A worm in a rotary stage needs a carrier that also sets its backlash: turned by hand, it must shift the worm up to 0.4 mm sideways, parallel to itself, towards or away from the wheel. Datum: worm axis, and the worm's middle x = 0; mm.
- Bearings 10x22x6, back to back, at x 25.5 to 31.5 and 58 to 64. Tooth force 200 N along x, either way.
- Housing seat: 32 bore, its axis 1 below the worm's, floor at x 25, mouth at x 50.
- A plate with a 28.1 bore, x 50.1 to 60.1, clamps the carrier lengthwise into the seat and needs 0.1 of nip.
- A 28 scale ring turns from x 67.4. It is read against the carrier, from above or from the front.
- A 21.5 nut turns inside from x 65.5.

Volume is 300 a year, for indoor use.

Because the seat's axis lies straight below the worm's, turning the carrier first moves the worm sideways. With a 1 mm throw, 24° gives the 0.4 mm.

It is turned from free-cutting steel, with the eccentric end cut in offset jaws, then blackened. That end is 31.97 mm across and 25.1 mm long in a 25 mm deep seat, which gives the 0.1 mm nip. Both its end faces are held to ±0.02 mm. Around the inner bearing its thinnest wall is 4 mm.

Each 22 mm bearing seat is bored from its own end. The 19 mm bore between them leaves 1.5 mm shoulders, against which the back-to-back pair is preloaded.

The outer part is 28 mm, the same as the scale ring, and ends 0.4 mm before it. Two engraved triangles with lines stand 90° apart, one for each viewing direction.

The part in CadQuery (millimetres):

```python
"""Index sleeve. z counts from the middle of the worm."""

import cadquery as cq

PLAY = 0.03  # running fits, off the shaft
BLOCK_NIP = 0.1
EDGE = 0.5  # chamfer on turned edges
WIDTH = 100
SIDE = WIDTH / 2
TICK_DEPTH = 0.15
BLOCK_T = 10
DIAL_D, SLEEVE_X, SLEEVE_T = 28, SIDE + BLOCK_T, 7
SLEEVE_END = SLEEVE_X + SLEEVE_T
BLOCK_X = SIDE + BLOCK_NIP
ECCENTRIC_D, ECCENTRIC_X, THROW, SLEEVE_BORE = 32, 25, 1, 19
ECCENTRIC_FIT = ECCENTRIC_D - PLAY
BALL_D, BALL_W, INNER_BALL_X, OUTER_BALL_X = 22, 6, 25.5, 58  # two bearings 71900, back to back
MARK = [(0, 5), (-1.5, 2.5), (1.5, 2.5), (0, 5), (0, SLEEVE_T + 0.5)]  # triangle and line: (across, along)


def engraving(path):
    """What a 90 degree point takes out of the plane z = 0 along a path."""
    wide, points = 2 * TICK_DEPTH, [cq.Vector(x, y, -TICK_DEPTH) for x, y in path]
    groove = cq.Workplane()
    for a, b in zip(points, points[1:]):
        groove = groove.union(
            cq.Workplane(cq.Plane(origin=a, xDir=(0, 0, 1), normal=b - a))
            .polyline([(0, 0), (wide, -wide), (wide, wide)])
            .close()
            .extrude((b - a).Length)
        )
    return groove.val()


sleeve = (
    cq.Workplane("XY", origin=(0, -THROW, ECCENTRIC_X))
    .circle(ECCENTRIC_FIT / 2)
    .extrude(BLOCK_X - ECCENTRIC_X)
    .faces("<Z")
    .chamfer(EDGE)
    .faces(">Z")
    .workplane(origin=(0, 0, 0))
    .circle(DIAL_D / 2)
    .extrude(SLEEVE_END - BLOCK_X)
    .faces(">Z")
    .workplane(origin=(0, 0, 0))
    .cboreHole(SLEEVE_BORE, BALL_D, SLEEVE_END - OUTER_BALL_X)
    .faces("<Z")
    .workplane(origin=(0, 0, 0))
    .hole(BALL_D, INNER_BALL_X + BALL_W - ECCENTRIC_X)
)

# one mark is read from above, the other from the front
mark = engraving(MARK)
for plane in (
    cq.Plane(origin=(0, DIAL_D / 2, SLEEVE_X), xDir=(-1, 0, 0), normal=(0, 1, 0)),
    cq.Plane(origin=(-DIAL_D / 2, 0, SLEEVE_X), xDir=(0, -1, 0), normal=(-1, 0, 0)),
):
    sleeve = sleeve.cut(cq.Workplane(obj=mark.moved(cq.Location(plane))))

result = sleeve
```
